A battery cell's current leaves through round posts that rise from an inner strap and pass the lid; each carries 50 A. Take the strap's underside as zero. The strap is 16 mm thick and has a 28.25 mm hole for the post. A brass screw insert, 18 mm across, sits in the post's head from 113 to 145 mm up, and its M8 screw is tightened to 20 Nm. A plastic sleeve is moulded round and over the head from 106 to 144 mm. The sleeve's outside is 32.4 mm at the top and 31.7 mm at the bottom, set by a rubber seal. Acid tends to creep up between metal and plastic, and this must be hindered. No lead may be handled on site, and the first build is dry; the site's dies cast 6 mm walls at most. The yearly need is 192,000.

The post is a plain round, so it is sawn from 28 mm zinc bar and its head turned. Casting is out: our dies fill walls only up to 6 mm. Zinc limits it to the dry build.

It is 141 mm long, from the strap's underside to 3 mm below the sleeve's top. The 28 mm diameter leaves the sleeve a wall of about 2 mm.

A bore of 18.25 mm, 28 mm deep, takes the insert with room for solder. Three grooves, 4 mm wide and 1 mm deep, lie under the sleeve. They lengthen the acid's path and key the plastic.

The weakest section is a groove beside the bore, 26 mm outside and 18.25 mm inside. If it took all 20 Nm alone, shear would be 7.7 MPa. Its 269 mm² carries 50 A at 0.19 A/mm².

The part in CadQuery (millimetres):

```python
"""Pole."""

import cadquery as cq

RIB_TOP = 33
LUG_H = 508
STRAP_T = 16
HOLE_PLAY = 0.25
STRAP_Z = RIB_TOP + LUG_H - STRAP_T
POLE_Z = 654  # the middle of the insert, and the origin of pole and sleeve
POLE_D, POLE_TOP, POLE_FOOT, POLE_EDGE = 28, 12, STRAP_Z - POLE_Z, 1
GROOVE_ZS, GROOVE_W, GROOVE_DEEP = (-18, -8, 2), 4, 1  # labyrinth under the sleeve
INSERT_D = 18
INSERT_L = 32

# solid; dies cast walls to 6 only, so it is turned from bar and its insert sweated in
pole = (
    cq.Workplane("XY", origin=(0, 0, POLE_FOOT))
    .circle(POLE_D / 2)
    .extrude(POLE_TOP - POLE_FOOT)
    .faces(">Z")
    .edges()
    .chamfer(POLE_EDGE)
    .faces(">Z")
    .workplane(origin=(0, 0, POLE_TOP))
    .hole(INSERT_D + HOLE_PLAY, POLE_TOP + INSERT_L / 2)
)
grooves = (
    cq.Workplane("XZ")
    .pushPoints([(POLE_D / 2, z) for z in GROOVE_ZS])
    .rect(2 * GROOVE_DEEP, GROOVE_W)
    .revolve(360, (0, 0, 0), (0, 1, 0))
)

result = pole.cut(grooves)
```
